The front half of a tilting camera housing holds the camera and its lens trim; measured forward from the tilt axis, it meets the rear half at 2.5 mm and carries on that half's drum, 11.3 mm in radius and 19.6 mm wide, with the edge of a low shoulder on its right that keeps the tilt gear 10.1 mm from the middle. The camera has a 9.4 mm square board from 2.5 to 3.3 mm, an 8 mm square holder to 7 mm and a 7 mm barrel to 11.6 mm; the trim is an 11 mm disc, 1.6 mm thick, with its back at 11.9 mm and a gate stub up to 0.5 mm high there, and two 1.4 mm thread-forming screws arrive from behind at 6.3 mm to the left, 4.6 mm down and the opposite corner, ending at 4.9 mm. It turns 90 degrees up and down between cheeks 20.8 mm apart, and when it looks up a wall stands 8 mm behind the axis; it carries about 1 g, indoors and out, and 100,000 are needed a year.

Everything here lies along the line of sight, so I mould it in ABS and draw it that way, with no slide.

A 14 mm barrel stands on the drum and reaches 13.6 mm from the axis. When it looks up, it passes the wall behind with about 1 mm to spare. Four ribs centre the camera's holder with 0.1 mm a side, and their ends bear on the front of its board.

The trim drops into an 11.1 mm recess. Behind it lies a 9.4 mm well, 0.55 mm deep, which takes the gate stub and spare glue, so the trim still seats flat on the land around it. A 7.3 mm hole passes the lens.

The two screw bosses stand 0.5 mm behind the seam and enter the rear half, so they locate the halves as well as fasten them. The drum's walls are about 1.2 mm and the barrel's 1.4 mm, and 1 mm is left behind the well. The screws need pilot holes only to 5.4 mm, but beyond those the bosses would be solid and over 3 mm through, and would leave sink marks on the drum. So the holes run on to 8.5 mm, which leaves about 1 mm of boss around them and 1.2 mm of drum in front. A web 1.1 to 1.2 mm thick ties each boss to the drum's side, where one as wide as the boss would be 3 mm. The core pins for these holes are slim, 1.1 mm thick and 6.5 mm long, so I ask for hardened ones that can be replaced.

The model, in CadQuery:

```python
"""Pod front. The origin lies on the tilt axis, midway across the drum; -y is forward, +x left and +z up."""

import math
import cadquery as cq

WALL, RIB = 1.2, 1.1
POD_R = 11.3
POD_X = 9.8
POD_EDGE_R = 2.3
POD_CROWN = 0.3
POD_SEAM = 2.5  # ahead of the axis
BARREL_D, BARREL_REACH, BARREL_EDGE_R, BARREL_BLEND_R = 14, 13.6, 0.8, 2.2
RIM_D, RIM_STEP = 12, 0.4  # the step round the bezel
BEZEL_D = 11
BEZEL_T = 1.7
WELL_D, WELL_H, WELL_FLOOR = 9.4, 0.55, 1  # behind the bezel, for the stub of its gate and spare glue
POD_HUB_X = 10.1
POD_HUB_D = 6.6
POD_SCREWS = [(6.3, -4.6), (-6.3, 4.6)]  # x and z
CAMERA_HOLDER = 8
CAMERA_LENS_D = 7
THIN_T = 0.8
PILOT_D = 1.1
BOSS_D = 3
PILOT_END = 8.5  # ahead of the axis; well past the screw's end, so that the boss is cored to its root


def slope(degrees):
    return math.tan(math.radians(degrees))


def block(x0, x1, z0, z1, tip, root, angle=0.5):
    """A rib or pad of that size at its tip, drafted out toward its root, which lies further ahead."""
    spread = 2 * (root - tip) * slope(angle)
    return (
        cq.Workplane("ZX", origin=((x0 + x1) / 2, -root, (z0 + z1) / 2))
        .rect(abs(z1 - z0) + spread, abs(x1 - x0) + spread)
        .extrude(root - tip, taper=angle)
    )


def turned(points):
    """The outline (radius, distance ahead of the axis) revolved about the line of sight."""
    return (
        cq.Workplane("XY")
        .polyline([(r, -ahead) for r, ahead in points])
        .close()
        .revolve(360, (0, 0, 0), (0, -1, 0))
    )


def post(d, tip, root, angle=0.7):
    """A boss or core pin of that diameter at its tip."""
    return turned([(0, tip), (d / 2, tip), (d / 2 + abs(root - tip) * slope(angle), root), (0, root)])


def pilot(mouth, end):
    """Hole for a thread-forming screw, with its lead-in."""
    way = math.copysign(0.25, end - mouth)
    return turned([(0, mouth), (PILOT_D / 2 + 0.15, mouth), (PILOT_D / 2, mouth + way), (PILOT_D / 2 - 0.03, end), (0, end)])


def drum_section(inset):
    """Half of the pod's section: crowned round its rim and slightly coned at its sides."""
    r, x = POD_R - inset, POD_X - inset
    return (
        cq.Sketch()
        .arc((x - 0.3, r - POD_CROWN), (0, r), (0.3 - x, r - POD_CROWN))
        .segment((-x, 0))
        .segment((x, 0))
        .close()
        .assemble()
        .vertices(">Y")
        .fillet(POD_EDGE_R - inset)
    )


def pod_drum(inset=0.0):
    drum = cq.Workplane("XZ").placeSketch(drum_section(inset)).revolve(360, (0, 0, 0), (1, 0, 0))
    if not inset:  # the gear's shoulder
        shoulder = (
            cq.Workplane("XZ")
            .polyline([(-POD_HUB_X, 0), (0, 0), (0, POD_HUB_D / 2), (0.5 - POD_X, POD_HUB_D / 2), (-POD_HUB_X, POD_HUB_D / 2 - 0.9)])
            .close()
            .revolve(360, (0, 0, 0), (1, 0, 0))
        )
        drum = drum.union(shoulder)
    return drum


def bezel_well():
    return post(WELL_D, BARREL_REACH - BEZEL_T - WELL_H, BARREL_REACH)


face = BARREL_REACH
outside = (
    pod_drum()
    .union(post(BARREL_D, face, 5, 2))
    .edges("%BSPLINE")
    .fillet(BARREL_BLEND_R)
    .faces("<Y")
    .edges()
    .fillet(BARREL_EDGE_R)
    .cut(post(RIM_D, face - RIM_STEP, face + 1, 5))
    .intersect(cq.Workplane("XZ", origin=(0, -POD_SEAM, 0)).rect(4 * POD_R, 4 * POD_R).extrude(2 * face))
)

room = pod_drum(WALL).union(post(BEZEL_D + 0.4, face - BEZEL_T - WELL_H - WELL_FLOOR, 5, 3))
rib = block(CAMERA_HOLDER / 2 + 0.1, POD_R + 1, -RIB / 2, RIB / 2, POD_SEAM + THIN_T, face)
for angle in range(0, 360, 90):  # ribs that centre the camera and bear its board
    room = room.cut(rib.rotate((0, 0, 0), (0, 1, 0), angle))
for x, z in POD_SCREWS:
    room = room.cut(post(BOSS_D, 1, face).translate((x, 0, z)))
    room = room.cut(block(x, math.copysign(POD_R, x), z - RIB / 2, z + RIB / 2, 1, face))  # web that ties the boss to the drum's side

front = (
    outside.cut(room)
    .cut(post(BEZEL_D + 0.1, face - BEZEL_T, face + 1))
    .cut(post(CAMERA_LENS_D + 0.3, face, 5))
    .cut(bezel_well())
)
for x, z in POD_SCREWS:
    front = front.union(post(BOSS_D - 0.3, POD_SEAM - 0.5, POD_SEAM + 0.2, 3).translate((x, 0, z)))
    front = front.cut(pilot(POD_SEAM - 0.5, PILOT_END).translate((x, 0, z)))

result = front
```
